The seat of a stand-up wheelchair rests on a steel pan that needs covering from below, where hands and clothes touch it and carers see it.

Lengths run along the seat's arm from its pivot. The pan is 4 mm thick and rolled about an axis along the arm, hollow side up, with an outside radius of 181 mm. Laid flat, it runs from 335 to 556 mm and is 256 wide over its rear part, narrowing to 68 in front. The front shoulders of the wide part lie at 412 mm and are rounded by 12 mm. Its rear edge is drawn in to 540 in the middle. It has four M4 threads, at 432 and 546 mm, 119 mm to each side measured round its outer face.

The cushion above covers 290 to 592 mm and is about 290 wide at the rear. No screw may stand proud on either face. The cover carries no load beyond knocks, and gets wiped down and splashed. 500 a year.

The pan curves in one direction only, so a flat sheet can follow it. That allows 4 mm plywood, cut to outline, bent hot over a form and lacquered against splashes. It needs only a simple form, which fits 500 a year better than a mould of this size, and it feels warmer than bare steel.

The hollow side has the pan's own 181 mm radius, so the two lie close together. The outline follows the pan's but is larger: once both are bent, about 7 mm at the sides, 8 mm at the rear and 19 mm in front. It stays under the cushion and hides all of the steel edge. Its front shoulders are rounded by 20 mm, which covers the pan's corners there by about 2 mm; with 50 mm, a corner of the pan would stand out about 0.7 mm on each side.

Four countersunk M4 × 8 screws hold it. The heads sink into the wood. Their length equals 4 mm of plywood plus 4 mm of pan, so the tips end flush under the cushion. The outer rear corners are rounded by 10 mm, since that is where hands reach.

The model, in CadQuery:

```python
"""Seat shell."""

import math
import cadquery as cq

SIDES = (-1, 1)  # left, right
CLEAR = {3: 3.4, 4: 4.5, 5: 5.5, 6: 6.6, 8: 9.0, 10: 11.0}
BAR_W = 40
BAR_H = 20
SEAT_ARM_R = 5
SHELL_R, SHELL_T, PAN_T = 185, 4, 4
SHELL_LOW = math.sqrt((SHELL_R - SHELL_T - PAN_T - SEAT_ARM_R) ** 2 - (BAR_W / 2 - SEAT_ARM_R) ** 2) + SEAT_ARM_R - BAR_H / 2 - SHELL_R  # the pan touches the arm's corners
SEAT_SHELL = [(316, 42, 15), (372, 64, 45), (415, 138, 20), (566, 138, 10), (548, 40, 60)]  # as it lies flat; much rounder front shoulders would bare the pan's corners
SEAT_SCREWS = [(u, s * 120) for u in (432, 546) for s in SIDES]


def mirrored(half):
    """The outline whose half at positive b is given."""
    return [*half, *((p[0], -p[1], *p[2:]) for p in half[::-1])]


def outline(corners):
    points = [cq.Vector(x, y) for x, y, _ in corners]
    flat = cq.Workplane("XY")
    for k, (p, (_, _, r)) in enumerate(zip(points, corners)):
        a, b = (points[k - 1] - p).normalized(), (points[(k + 1) % len(points)] - p).normalized()
        half = a.getAngle(b) / 2
        start = p + a * (r / math.tan(half))
        middle = p + (a + b).normalized() * (r / math.sin(half) - r)
        end = p + b * (r / math.tan(half))
        flat = flat.lineTo(start.x, start.y) if k else flat.moveTo(start.x, start.y)
        flat = flat.threePointArc((middle.x, middle.y), (end.x, end.y))
    return flat.close().val()


def rolled(flat, radius, thick):
    """A blank (along, round) rolled about X; radius is that of its hollow face, which touches z = 0."""
    mean = radius + thick / 2

    def lying(edge, r):
        count = 1 if edge.geomType() == "LINE" and abs(edge.startPoint().y - edge.endPoint().y) < 1e-6 else 8
        places = edge.positions([k / count for k in range(count + 1)])
        points = [cq.Vector(p.x, r * math.sin(p.y / mean), radius - r * math.cos(p.y / mean)) for p in places]
        return cq.Edge.makeSpline(points, parameters=list(range(count + 1)))

    box = flat.BoundingBox()
    angle = math.degrees(box.ymax / mean) + 4
    sheet = (
        cq.Workplane("XZ")
        .moveTo((box.xmin + box.xmax) / 2, -thick / 2)
        .rect(box.xlen + 10, thick)
        .revolve(2 * angle, (0, radius, 0), (1, radius, 0))
        .rotate((0, 0, radius), (1, 0, radius), -angle)
        .solids()
        .val()
    )
    rims = [cq.Face.makeRuledSurface(lying(e, radius - 1), lying(e, radius + thick + 1)) for e in flat.Edges()]
    return min(sheet.split(cq.Shell.makeShell(rims)).Solids(), key=lambda s: s.BoundingBox().xlen)


def seat_screw_place(u, round_it, radius):
    turn = round_it / (SHELL_R - SHELL_T / 2)
    way = cq.Vector(0, math.sin(turn), -math.cos(turn))
    return cq.Vector(u, 0, SHELL_LOW + SHELL_R) + way * radius, way


shell = cq.Workplane(obj=rolled(outline(mirrored(SEAT_SHELL)), SHELL_R - SHELL_T, SHELL_T)).translate((0, 0, SHELL_LOW + SHELL_T))
for point, way in (seat_screw_place(*p, SHELL_R) for p in SEAT_SCREWS):
    shell = shell.cut(cq.Workplane(obj=cq.Solid.makeCylinder(CLEAR[4] / 2, 7, point + way, way * -1)))
    shell = shell.cut(cq.Workplane(obj=cq.Solid.makeCone(11 / 2, CLEAR[4] / 2, 3.25, point + way, way * -1)))

result = shell
```
